- Gives a flat ground for the maker's name on the front of a large boiler, to be read from the quay.
- The wall behind is 1 mm aluminium cladding, pressed with ridges 22 mm high. Only the ridges can bear anything.
- Datum: the point where two ridges meet in a V. From there they rise to left and right, 0.6375 mm sideways for each millimetre up.
- Two more ridges come down from a point 1,200 mm above the datum, at the same slope, and cross the first two halfway.
- The plate's middle belongs 870 mm above the datum and 30 mm to its right.
- The next course of cladding has a drip edge 1,163 mm above the datum; stay below it.
- Outdoors on the coast, with wind suction of up to 1.5 kPa.
- 12 boilers a year, one plate each.

Aluminium suits the coast and matches the cladding, so the two don't corrode each other. The plate is cut flat from 3 mm sheet and painted. At 1,460 × 570 × 3 mm it weighs 6.8 kg, which thin cladding can carry.

Its top edge comes 1,155 mm above the datum, 8 mm under the drip edge.

Twelve 7 mm holes take 6.3 mm tapping screws. Each hole lies over a ridge, because a screw in a hollow would pull the plate down and bend it. They go in rows of four, 680, 860 and 1,040 mm above the datum: 434, 548 and 663 mm to either side on the rising ridges, and 332, 217 and 102 mm on the two that come down. As the plate sits 30 mm off the V's middle, the holes are that much off its own middle too. The ridges need a 5 mm pilot hole under each, which is asked of the cladding's designer. The screws' heads are only 12 mm across, too small to spoil a name read from the quay.

Wind suction of 1.5 kPa pulls with 1.25 kN. Four screws, two to either side, would take about 310 N each. That is too much: in 1 mm aluminium, a 6.3 mm tapping screw safely holds only about 250 N. A 2 mm sheet on four screws would be too weak as well. Taken as a beam over the 1,100 mm between the left and right screws, with 180 mm overhanging at each end, it would be stressed to about 300 MPa, and cladding aluminium such as 3003-H14 yields at about 145 MPa.

Twelve screws and 3 mm sheet leave about 105 N per screw on average and, over the widest gap of 663 mm, about 55 MPa. The lower right screw, beside the longest overhang of 326 mm, takes the most: about 180 N, with the rows taken as beams. How far the sheet bows between its screws is still to be tested.

CAD program (OpenSCAD, mm):

```openscad
// Name plate. The origin is the middle of its back, with Y up the wall and Z away from it.
// NAME_PLATE_AT and the wall's lines are measured from the boiler's lower left corner; there the brief's datum is [5110, 4750].

$fn = 96;

LENGTH = 10400;
SKIRT_Z = 650;
BELT_Z = 4500;
EAVE_Z = 9300;
COURSE = 1200;
DIAMOND = 765;
BAND = 500;
NAME_PLATE_T = 3;
SCREW_HOLE = 7;
NAME_PLATE_AT = [5140, 5620];
NAME_PLATE = [1460, 570];
// About where the screws lie, to either side of the middle: in each row a pair on the rising ridges, and one on those that come down.
NAME_PLATE_HOLD = [[450, -190], [300, -190], [550, -10], [220, -10], [670, 170], [100, 170]];
eps = 0.01;

// Flat stock from z = 0, centred, with round holes [u, v, d].
module plate(size, thickness, holes = []) {
    difference() {
        translate([-size[0] / 2, -size[1] / 2, 0])
            cube([size[0], size[1], thickness]);
        for (hole = holes)
            translate([hole[0], hole[1], -eps])
                cylinder(d = hole[2], h = thickness + 2 * eps);
    }
}

SEAMS = concat([-2], [for (x = [520 : DIAMOND : LENGTH - 1]) x], [LENGTH + 2]);
LAPS = concat(
    [for (k = [1 : 3]) SKIRT_Z + k * COURSE],
    [for (k = [0 : 3]) BELT_Z + BAND / 2 + k * COURSE]
);
LEVELS = concat([SKIRT_Z, BELT_Z, EAVE_Z], LAPS);

function nearest(lines, spot) =
    let (gap = min([for (line = lines) abs(line - spot)]))
    [for (line = lines) if (abs(line - spot) == gap) line][0];

// Whole millimetres, with halves going to the even one.
function round_even(x) =
    let (low = floor(x))
    x - low == 0.5 ? low + low % 2 : round(x);

// The nearest spot at that height on a crease of the front wall.
function on_crease(x, z) =
    let (seam = nearest(SEAMS, x), edge = nearest(LEVELS, z))
    [round_even(seam + (x > seam ? 1 : -1) * abs(z - edge) * DIAMOND / COURSE), z];

NAME_PLATE_SPOTS = [
    for (hold = NAME_PLATE_HOLD, side = [-1, 1])
        on_crease(NAME_PLATE_AT[0] + side * hold[0], NAME_PLATE_AT[1] + hold[1])
];
NAME_PLATE_SCREWS = [for (spot = NAME_PLATE_SPOTS) spot - NAME_PLATE_AT];

plate(NAME_PLATE, NAME_PLATE_T, [for (spot = NAME_PLATE_SCREWS) [spot[0], spot[1], SCREW_HOLE]]);
```
